Two rollers keep the clevis of a toggle clamp on its line while the link pushes sideways. Design the tyre that runs on the track; we need 3,000 a year.

Inside it goes a drawn cup needle bearing, HN0808: 8 mm bore, 12 mm outside, 8 mm wide. This thin cup takes its roundness from whatever it is pressed into. Measured along the pin from the clevis' middle, the link's face is at 3.9 mm and the clevis' ear at 12 mm. Behind the pin, the clevis leaves 9.5 mm to its throat. The hardened track and end stop will be placed to suit your diameter.

The worst load is 4.2 kN on one roller, standing still. In motion it is 1.3 kN, at 50 mm a second, with grease for life.

The tyre must be hard outside for the track and stiff enough to keep a thin needle cup round. I turn it from 100Cr6 with stock, harden it through to 60 HRC and grind it all over.

The throat allows a radius of 9.5 mm, and 18 mm in diameter leaves 0.5 mm there. That gives a 3 mm wall round the bearing. Contact at 4.2 kN is then 0.418 × √(4,225 × 206,000 / (7.4 × 9)), about 1,500 MPa, which hard steel on hard steel carries.

The width is 8 mm in a space of 8.1 mm. The link and the ear keep the roller in place with 0.05 mm to spare on each side, so there is no need for a circlip. The bore is 11.98 mm, 0.02 mm tight on the cup, with a lead-in on one side for pressing. Small chamfers keep the rims from digging into the track.

CAD program (CadQuery, mm):

```python
"""Guide roller. Hard tyre round a drawn cup needle bearing

z runs along the pin toward the clevis' ear; z = 0 is the face beside the link, 3.95 mm from the clevis' middle.
"""

import cadquery as cq

LEAD_IN = 0.3
NEEDLE_CUP_D, NEEDLE_CUP_TIGHT = 12, 0.02  # drawn cup needle bearing HN0808
ROLLER_D = 18
ROLLER_BORE = NEEDLE_CUP_D - NEEDLE_CUP_TIGHT
ROLLER_W = 8

roller = (
    cq.Workplane("XY")
    .circle(ROLLER_D / 2)
    .extrude(ROLLER_W)
    .edges("%CIRCLE")
    .chamfer(LEAD_IN)
    .faces(">Z")
    .workplane()
    .hole(ROLLER_BORE)
    .faces(">Z")
    .edges(cq.selectors.RadiusNthSelector(0))
    .chamfer(LEAD_IN)
)

result = roller
```
